- A cross bar on the floor of a boat's equipment tray. It stops two batteries from sliding fore and aft and anchors their hold-down rods; elsewhere the same piece carries the pillars of an electronics rack.
- Datum: the bar's middle, on the tray's floor.
- The tray is aluminium, 372 mm wide between its sides. Water must be able to run past the bar's ends.
- Batteries: two, each 173 mm wide and 11.5 kg, centred at ±87 mm. A 5 mm rubber strip, 20 mm high, lies between them and the bar.
- M8 rods enter 11 mm from above at ±87 mm. The pillars have M8 studs 14 mm long at the same places.
- Loads in a 5 g slam: 1130 N fore and aft, and 280 N upward on each rod when the boat is upside down.
- Made four at a time, once a year.

A plain bar with two threads is enough here. I saw it from 20 mm square 6061-T6, which can be welded to the tray, and drill and tap it M8 right through.

The 20 mm height matches the rubber strip and swallows the 14 mm studs with 6 mm to spare. The rods have 11 mm of thread, more than one diameter, for 280 N each. The threads stand at ±87 mm, so every rod pulls over the middle of its battery.

At 330 mm the bar backs nearly the full 347 mm of the pair. Its ends stop 21 mm short of the tray's sides, which leaves a path for water and keeps the bar off the bends. A fore-and-aft slam presses the bar along most of its length and goes straight into its welds: 1130 N over 330 mm is 3.4 N per mm.

The part in build123d (millimetres):

```python
"""Chock."""

from build123d import *

BASE = (Align.CENTER, Align.CENTER, Align.MIN)
SIDES = (1, -1)  # starboard, port
BATTERY = (173, 306, 210)
BATTERY_X = BATTERY[0] / 2 + 0.5
CHOCK = (20, 330)


def drill(places, d, z0, z1):
    """Holes along z, from z0 to z1."""
    with Locations(*[(x, y, min(z0, z1)) for x, y in places]):
        Cylinder(d / 2, abs(z1 - z0), align=BASE, mode=Mode.SUBTRACT)


size, length = CHOCK
with BuildPart() as p:
    Box(length, size, size, align=BASE)
    drill([(s * BATTERY_X, 0) for s in SIDES], 8, 0, size)

result = p.part
```
